At each end of a servo rotor's magnet core we want a plate that closes the magnet rows, gives the glass bandage somewhere to end, and offers metal for balancing cuts.

The core sits on a shaft seat of 25.03 ±0.005 mm. Its magnets reach 56 mm in diameter, and 0.5 mm of tape is wound over them and must run on past the core's ends. The rotor is then pushed lengthwise into a stator bore of 58 mm with strong magnetic pull to one side, so the tape's edge needs protection. The plate must not lead flux between the magnets' ends.

3000 rpm, up to 125 °C, and it must still grip the shaft at that heat. 10,000 a year.

Steel would short the magnets at their ends, so the plate is aluminium 6061-T6, turned from bar.

The outside has two steps. A ledge of 56 mm, 3 mm long, continues the magnets' surface, and the tape runs onto it. Beyond it a rim of 57 mm stands level with the finished tape. On the way into the stator, the rim meets the bore's edge before the tape does. The running gap stays 0.5 mm.

Aluminium outgrows the steel shaft when hot: 12 x 10⁻⁶ x 25 mm x 105 K = 0.032 mm. The bore is drawn as 24.98 JS7, which is 0.035 to 0.065 mm tight when cold. At 125 °C that leaves 0.003 mm at the least, and the roughness of the two surfaces, which flattens by up to about 0.008 mm as they seat, takes more than that. A plate at the loose limits can therefore lose its grip when hot, and the bore as drawn misses that need. It must become 24.97 JS7: 0.045 to 0.075 mm tight when cold and at least 0.013 mm at 125 °C, of which 0.005 mm is left after the flattening. At its tightest this stresses the metal at the bore to about 220 MPa, under the alloy's yield point of 240 MPa. The plate is warmed and shrunk on.

At 5 mm overall it leaves solid metal between bore and rim for balancing. Both bore edges are chamfered by 0.5 mm, so it starts easily either way round.

The model, in FreeCAD:

```python
"""End plate. The bandage runs onto its ledge, and its rim guards the tape on the way into the stator."""

import FreeCAD as App
import Part
from FreeCAD import Vector

LEAD_IN = 0.5
CORE_SEAT, ROTOR_CORE, MAGNET_THICK, BANDAGE_THICK, SHRINK = 25, 50, 3, 0.5, 0.03
MAGNET_OUTSIDE = ROTOR_CORE + 2 * MAGNET_THICK
END_PLATE_THICK, END_PLATE_LEDGE, END_PLATE_SHRINK = 5, 3, 0.05
END_PLATE_BORE = CORE_SEAT + SHRINK - END_PLATE_SHRINK


def section(*points):
    """A closed outline."""
    corners = [Vector(x, 0, z) for x, z in points]
    return Part.Face(Part.makePolygon(corners + corners[:1]))


END_PLATE_OUTLINE = [(MAGNET_OUTSIDE / 2, 0), (MAGNET_OUTSIDE / 2, END_PLATE_LEDGE), (MAGNET_OUTSIDE / 2 + BANDAGE_THICK, END_PLATE_LEDGE),
                     (MAGNET_OUTSIDE / 2 + BANDAGE_THICK, END_PLATE_THICK - LEAD_IN), (MAGNET_OUTSIDE / 2, END_PLATE_THICK)]

r = END_PLATE_BORE / 2
plate = section((r + LEAD_IN, 0), *END_PLATE_OUTLINE, (r + LEAD_IN, END_PLATE_THICK), (r, END_PLATE_THICK - LEAD_IN), (r, LEAD_IN)).revolve(
    Vector(0, 0, 0), Vector(0, 0, 1), 360)

result = plate
Part.show(result)
```
